In a bench vise the nut stands still while a Tr20x4 screw draws the moving jaw toward it. It sits on a 9 mm floor plate, inside a hollow slide that leaves a space 40 mm wide and 47 mm high. The screw's axis is 27 mm above the floor. The floor has a 22 mm hole on the centre line and, 28 mm behind it, a clearance hole for an M8x20 bolt that comes up from below with a 2 mm washer. The screw pulls forward with 12.7 kN; at full opening its end just passes the nut's rear. The thread is greased, and the jaw must not sag or jam because the nut is out of line. 5,000 are made each year.

The pull acts 27 mm above the floor, so the nut has to resist both sliding and tipping. A spigot turned to 21.8 mm and 7 mm long sits in the floor's hole and takes the sliding force: 12,700 / 373 = 34 MPa in shear. The foot runs 62 mm back, with the bolt 52 mm from the front edge. The bolt then holds 12.7 x 30.5 / 52 = 7.4 kN, with 9 mm of thread in the foot.

Before that bolt is tightened, the nut can turn on its round spigot and follow the screw.

The barrel is 30 mm in diameter and, with its drafted front face, about 33 mm long at the screw's axis. Its whole thread is engaged, which gives roughly 14 MPa on the flanks, modest for greased steel.

It is drop forged in C45 with 5 degrees of draft. At the floor it is about 35 mm wide, leaving 2.6 mm to each side of the slide. Only sole, spigot, bolt hole, bore and thread are machined. The thread runs right through.

The model, in CadQuery:

```python
"""Nut."""

from math import cos, radians, sin, tan
import cadquery as cq

DRAFT = 5
STOCK = 1.5
EDGE_R = 3
BASE_H = 19
FOOT_T = 9
FLOOR = BASE_H + FOOT_T
JAW_X = -121
OPENING = 31
SPOT_X = -63
AXIS_Z = 55
LEAD = 4
THREAD_DEPTH = 2.25
FLANK = 15
ROOT_W = 1.4  # at the bottom of either groove: pitch diameters 17.74 (7e) and 18.26 (7H)
SHANK_L = 328
WASHER = (21, 37, 3)
NUT_X, NUT_L, NUT_R, NUT_BORE, NUT_MOUTH, NUT_FOOT_L, NUT_FOOT_H = -68, 36, 15, 16, 21, 62, 13
SPIGOT_AT, SPIGOT_HOLE, SPIGOT_H, SPIGOT_PLAY, NUT_BOLT_AT = 24, 22, 7, 0.2, 52  # the spigot centres the nut and takes its pull
NUT_BOLT_D = 8
FRONT_X = JAW_X - OPENING
SPINDLE_X = FRONT_X + SPOT_X - WASHER[2]
NUT_PHASE = (SPINDLE_X + SHANK_L + LEAD / 2 - NUT_X) % LEAD - 2 * LEAD  # where the nut's groove starts, to mesh with the spindle


def slope(degrees):
    return tan(radians(degrees))


def thread_grooves(root_r, way, start, turns):
    """Turns of a right-hand trapezoidal groove about Z; it opens outward (way 1) or inward (-1)."""
    depth = THREAD_DEPTH + 0.25
    mouth_r, mouth_w = root_r + way * depth, ROOT_W + 2 * depth * slope(FLANK)
    path = cq.Wire.makeHelix(LEAD, LEAD, root_r)
    turn = (
        cq.Workplane("XZ")
        .polyline([(root_r, -ROOT_W / 2), (mouth_r, -mouth_w / 2), (mouth_r, mouth_w / 2), (root_r, ROOT_W / 2)])
        .close()
        .sweep(path, isFrenet=True)
        .val()
    )
    return [turn.moved(cq.Location((0, 0, start + n * LEAD))) for n in range(turns)]


def nut_forging():
    """Barrel, foot and spigot; the origin is on the thread's axis above the foot's front edge."""
    lean, sole = slope(DRAFT), FLOOR - AXIS_Z - STOCK
    foot_top = FLOOR - AXIS_Z + NUT_FOOT_H
    crown_y, crown_z = NUT_R * cos(radians(DRAFT)), NUT_R * sin(radians(DRAFT))
    half = NUT_R / cos(radians(DRAFT)) - sole * lean
    top = NUT_R + 1
    profile = (
        cq.Workplane("XZ")
        .workplane(offset=-2 * NUT_R)
        .polyline([
            (0, sole), (NUT_FOOT_L + (foot_top - sole) * lean, sole), (NUT_FOOT_L, foot_top),
            (NUT_L - foot_top * lean, foot_top), (NUT_L - top * lean, top), ((top - sole) * lean, top),
        ])
        .close()
        .extrude(4 * NUT_R)
        .edges(cq.selectors.BoxSelector((0, -1, foot_top - 1), (2 * NUT_FOOT_L, 1, foot_top + 1)))
        .fillet(EDGE_R)
    )
    spigot = (
        cq.Workplane("XY", origin=(SPIGOT_AT, 0, sole))
        .circle(SPIGOT_HOLE / 2 + STOCK + 0.5)
        .extrude(-(SPIGOT_H - STOCK), taper=DRAFT)
    )
    return (
        cq.Workplane("YZ")
        .workplane(offset=-NUT_L)
        .moveTo(crown_y, crown_z)
        .threePointArc((0, NUT_R), (-crown_y, crown_z))
        .lineTo(-half, sole)
        .lineTo(half, sole)
        .close()
        .extrude(NUT_L + 2 * NUT_FOOT_L)
        .intersect(profile)
        .edges("not (|X or |Y)")
        .fillet(1.5)
        .union(spigot)
        .edges(cq.selectors.NearestToPointSelector((SPIGOT_AT, 0, sole)))
        .fillet(2)
    )


sole = FLOOR - AXIS_Z
around_spigot = (
    cq.Workplane("XY", origin=(SPIGOT_AT, 0, sole))
    .rect(2 * NUT_FOOT_L, 3 * NUT_R)
    .circle((SPIGOT_HOLE - SPIGOT_PLAY) / 2)
    .extrude(-2 * SPIGOT_H)
)
nut = (
    nut_forging()
    .cut(around_spigot)
    .copyWorkplane(cq.Workplane("XY", origin=(NUT_BOLT_AT, 0, 0)))
    .hole(NUT_BOLT_D)
    .copyWorkplane(cq.Workplane("ZY"))
    .cskHole(NUT_BORE, NUT_MOUTH, 90)
)
along_x = cq.Location((0, 0, 0), (0, 1, 0), 90)
grooves = [
    turn.moved(along_x)
    for turn in thread_grooves(NUT_BORE / 2 + THREAD_DEPTH, -1, NUT_PHASE, NUT_L // LEAD + 4)
]

result = cq.Workplane(obj=nut.val().cut(*grooves)).clean()
```
